The top of a belt housing has an inspection window that must be closed against dust and fingers. The face there is 70 mm wide and 42 mm long, and belongs to two parts of the housing that meet 10 mm from its rear end. Measured from its rear end, the window runs from 10 to 30 mm and is 26 mm wide, in the middle. M3 threads, 5 mm deep, lie 20 mm either side of the middle, 5 and 37 mm from the rear end. A pulley flange turns 3 mm below the face. There is no load beyond a hand's push, and the cover comes off whenever the belt is looked at. Make 360 a year.

A flat sheet is enough, since the window is only 26 x 20 mm and nothing presses on it but a hand. Nothing needs to reach down into the window either, which keeps the full 3 mm above the turning flange.

The lid is cut from 2 mm 5052 sheet. It covers the whole 70 x 42 mm face, so its edges run flush with the housing and it also bridges the joint 10 mm from the rear end. Corners have a 1 mm radius.

Four 3.4 mm holes take M3 x 6 button screws. These leave 4 mm in the 5 mm threads, so they clamp before they bottom. Outline and holes come from one cut, with no bending and no tapping.

The model, in OpenSCAD:

```openscad
// Case lid. The origin is in the middle of its underside, 21 mm from the housing's rear end; y runs along the housing.

$fn = 96;

CLEAR_3 = 3.4;
BACK_T = 10;
CASE_H = 32;
CASE_W = 70;
LID_T = 2;
LID_L = BACK_T + CASE_H;
LID_R = 1;
LID_SCREW_X = 20;
LID_INSET = 5;
LID_SCREWS = [for (x = [1, -1], y = [1, -1]) [x * LID_SCREW_X, y * (LID_L / 2 - LID_INSET)]];

module lid_outline() {
    difference() {
        offset(r = LID_R)
            square([CASE_W - 2 * LID_R, LID_L - 2 * LID_R], center = true);
        for (p = LID_SCREWS)
            translate(p)
                circle(d = CLEAR_3);
    }
}

linear_extrude(height = LID_T)
    lid_outline();
```
